Under a robot vacuum, a removable frame closes the roller's housing and leads dirt to the bin. Datum: floor level below the roller's axis, y forward.
- Roller: axis at z 16.5, bristle radius 18, 117 long. A gap at its middle can pass something 2 mm wide.
- Housing: its rim is at z 12, 140 wide and 41 deep, with a throat 108 wide reaching back to y -32.2. Small ridges with a ledge at z 20 stand 0.9 out from its walls, at the front's middle and on both sides of the throat. On the right its end plate reaches below the rim, to z 2.9, with its inner face at x 67.6. On the left the roller's end cap lies in a slot that is open below, and this part keeps it in.
- The robot's floor, z 10 to 12, is open to y 22.8 in front, and to 3 out from the housing's walls at the ridges.
- The bin's inlet starts at z 24, behind y -30.1, and is 96 wide.
- A rubber scraper, 101 wide and 0.6 thick, is glued on the lowest 8 mm of this part's slope to the bin, and reaches down to the floor.
- Drive wheels, 65 across, share the line y 0. An 8 mm sill must meet them before this part.
- Cords and fringes must stay out of the roller.
- Users remove it weekly by hand. No moving cores inside the mould.
- 60,000 a year.

Weekly removal calls for catches, and the shape for moulding; ABS is springy enough for both.

The underside lies at z 4 and, in front, rises from y 13 to z 10.2 at y 22.5. The wheels' outline there is at z 2.7 and 9.0, so a sill meets the tyres first.

The mouth is 127 mm wide and reaches 16.5 mm forward of the axis, clear of the bristles. Five bars, each 2 mm wide, cross it at x 0, ±21.5 and ±43, and leave openings 19.5 mm wide. The middle bar alone, in the gap that the roller has, would leave 62.5 mm on each side, where cords and fringes can reach the roller.

The bars' tops lie 10.5 mm under the axis, so the outer four need gaps too. The roller's designer is asked for gaps 4 mm wide in the blades and bristles at x ±21.5 and ±43, from 9.5 mm off the axis outward; they cost 16 of the roller's 117 mm of brushing. The scraper's designer is asked for slots 3 mm wide at the same places, from its upper edge to 0.8 mm below the ramp's foot. A trial with a cord and a fringed rug must show whether 19.5 mm is narrow enough.

Behind the mouth a ramp climbs at 53° from z 4 to z 23.7, just under the inlet. It passes the roller's axis at 19.4 mm, 1.4 mm outside the bristles; the scraper on it leaves 0.8 mm. It is a hollow wedge with a 1.6 mm skin.

Three arms, 1.15 mm thick, hook over the ridges by 0.55 mm. Over 8.5 mm of length that strains them by 1.3%. The barbs slope both ways, so a firm pull frees the guard. A window under each barb lets the mould form it without a moving core.

CAD program (build123d, mm):

```python
"""Roller guard."""

import math
from build123d import *

WALL, THIN, RIB = 2.0, 1.6, 1.2
DRAFT, DEEP_DRAFT = 0.6, 1.0
PLAY = 0.3  # between mouldings that pass each other
FAR = 200  # clear of everything
TOP_Z = 71.3
TUNNEL_R, TUNNEL_HALF, THROAT_HALF, HEAD_BACK_Y, HEAD_Z = 20.5, 70, 54, -32.2, 12
CATCHES, CATCH_W, CATCH_Z = [(0, TUNNEL_R, 0), (-THROAT_HALF, -26.6, 90), (THROAT_HALF, -26.6, -90)], 9, 20  # x, y, and the turn from facing forward
SKID = ((13, 4), (22.5, 10.2))  # the guard's lead-in as y, z; it lies inside the tyres' outline, so that they meet a sill first
RAMP = ((-14.9, 4), (-29.8, 23.7))  # the guard's dirt ramp as y, z


def sin(a):
    return math.sin(math.radians(a))


def lean(height, draft=DRAFT):
    return height * math.tan(math.radians(draft))


def rect(x0, x1, y0, y1, r=0):
    with BuildSketch() as s:
        with Locations(((x0 + x1) / 2, (y0 + y1) / 2)):
            Rectangle(abs(x1 - x0), abs(y1 - y0))
        if r:
            fillet(s.vertices(), r)
    return s.sketch


def outline(*corners):
    """A polygon; a corner (x, y, r) is rounded."""
    points = [c[:2] for c in corners]
    if sum(a[0] * b[1] - a[1] * b[0] for a, b in zip(points, points[1:] + points[:1])) < 0:
        points.reverse()
    with BuildSketch() as s:
        Polygon(*points, align=None)
        for x, y, r in (c for c in corners if len(c) == 3):
            fillet(s.vertices().sort_by_distance((x, y, 0))[0], r)
    return s.sketch


def prism(sketch, z0, z1, angle=DRAFT, on=Plane.XY):
    """The sketch at z0, extruded to z1 and narrowing by the draft angle."""
    way = 1 if z1 > z0 else -1
    solids = []
    for face in sketch.faces():
        with BuildPart() as p:
            extrude(on.offset(z0) * face, abs(z1 - z0), dir=on.z_dir * way)
            if angle:
                sides = [f for f in p.faces() if abs(f.normal_at().dot(on.z_dir)) < 0.5]
                draft(sides, Plane(on.offset(z0).origin, z_dir=on.z_dir * way), angle)
        solids += p.solids()
    return solids


def pad(sketch, z0, z1, angle=DRAFT, on=Plane.XY):
    add(prism(sketch, z0, z1, angle, on))


def pocket(sketch, z0, z1, angle=DRAFT, on=Plane.XY):
    add(prism(sketch, z0, z1, angle, on), mode=Mode.SUBTRACT)


def trim(sketch, z0, z1, angle=0, on=Plane.XY):
    add(prism(sketch, z0, z1, angle, on), mode=Mode.INTERSECT)


SIDE = Plane.YZ
PLATE_X = 67.6
GUARD_MOUTH = (63.5, 16.5)
GUARD_BAR, GUARD_BARS = 2, (-43, -21.5, 0, 21.5, 43)  # the bars' width, and the x of each


def head_plan(inside=0.0, right=TUNNEL_HALF):
    return rect(-TUNNEL_HALF + inside, right, -TUNNEL_R + inside, TUNNEL_R - inside) + rect(-THROAT_HALF + inside, THROAT_HALF - inside, HEAD_BACK_Y + inside, 0)


def catch_plan(at, y0, y1, w=CATCH_W):
    """y counts outward from the housing's wall."""
    return Pos(*at[:2]) * Rot(Z=at[2]) * rect(-w / 2, w / 2, y0, y1)


def catch_ridge(at, w, *corners):
    """Corners count outward from the housing's wall, and up from the catch's ledge."""
    return [Pos(*at[:2], CATCH_Z) * Rot(Z=at[2]) * solid for solid in prism(outline(*corners), -w / 2, w / 2, 0, SIDE)]


RAMP_ANGLE = math.degrees(math.atan2(RAMP[1][1] - RAMP[0][1], RAMP[0][0] - RAMP[1][0]))
RAMP_HALF, RAMP_UNDER = THROAT_HALF - 2.6, THIN / sin(RAMP_ANGLE)


def ramp(inside=0.0):
    """The wedge up which dirt slides to the bin, or the hollow so far under it."""
    (y0, z0), (y1, z1), (skid_y, skid_z) = *RAMP, SKID[1]
    back = inside / sin(RAMP_ANGLE)
    peak = z1 - lean(back + inside, RAMP_ANGLE)
    rear = y1 + inside - lean(peak - z0, DEEP_DRAFT)
    corners = [(y1 + inside, peak, inside / 2), (rear, z0)] if inside else [(y1, z1), (y1 - lean(z1 - skid_z), skid_z), (-skid_y, skid_z), (y0 - RAMP_UNDER, z0)]
    with BuildPart() as p:
        pad(outline((y0 - back, z0), *corners), -FAR, FAR, 0, SIDE)
        trim(rect(inside - RAMP_HALF, RAMP_HALF - inside, -FAR, FAR), z0, z1, DRAFT)
    return p.part


def keel(up=0.0):
    """All that lies so far above the guard's underside, which rises to the front and to the rear."""
    half = [(y, z + up) for y, z in (*SKID, (FAR, SKID[1][1]))] + [(FAR, TOP_Z)]
    return Part() + prism(outline(*half, *[(-y, z) for y, z in half[::-1]]), -FAR, FAR, 0, SIDE)


def guard_hollow(more=0.0):
    return rect(WALL - TUNNEL_HALF - more, PLATE_X - PLAY - THIN + more, WALL - TUNNEL_R - more, TUNNEL_R - RIB + more)


def guard_mouth():
    half_x, half_y = GUARD_MOUTH
    return rect(-half_x, half_x, -half_y, half_y, 2) + rect(0.4 - RAMP_HALF, RAMP_HALF - 0.4, RAMP[1][0], 0)


def guard_bars(y0, y1):
    """They keep cords and fringes out, and each needs a gap in the roller."""
    return Sketch() + [rect(x - GUARD_BAR / 2, x + GUARD_BAR / 2, y0, y1) for x in GUARD_BARS]


(y0, z0), right = RAMP[0], PLATE_X - PLAY
with BuildPart() as p:
    pad(head_plan(0.15, right) + rect(0.15 - TUNNEL_HALF, right, 0, SKID[1][0]) + [catch_plan(at, -1, 2.2) for at in CATCHES], HEAD_Z, z0)
    add(keel(), mode=Mode.INTERSECT)
    add(keel(WALL) & Part() + prism(guard_hollow(), HEAD_Z, z0), mode=Mode.SUBTRACT)
    pocket(guard_mouth() - guard_bars(0, FAR), z0, HEAD_Z, 0)
    pad(guard_bars(y0 - 1.8, 0), z0, z0 + WALL, 0)  # the bars' rear halves, which end in the ramp's foot
    add(ramp())
    add(ramp(THIN), mode=Mode.SUBTRACT)
    for at in CATCHES:  # springy arms whose barbs have a ramp each way, so that a firm pull frees the guard; a window under each lets the mould form it
        pad(catch_plan(at, 1.05, 2.2), HEAD_Z, CATCH_Z + 2)
        add(catch_ridge(at, 4, (1.3, -0.4), (0.35, 0.55), (0.35, 0.8), (1.3, 2)))
        pocket(catch_plan(at, -0.15, 1.05, 5), z0, HEAD_Z, 0)

result = p.part
```
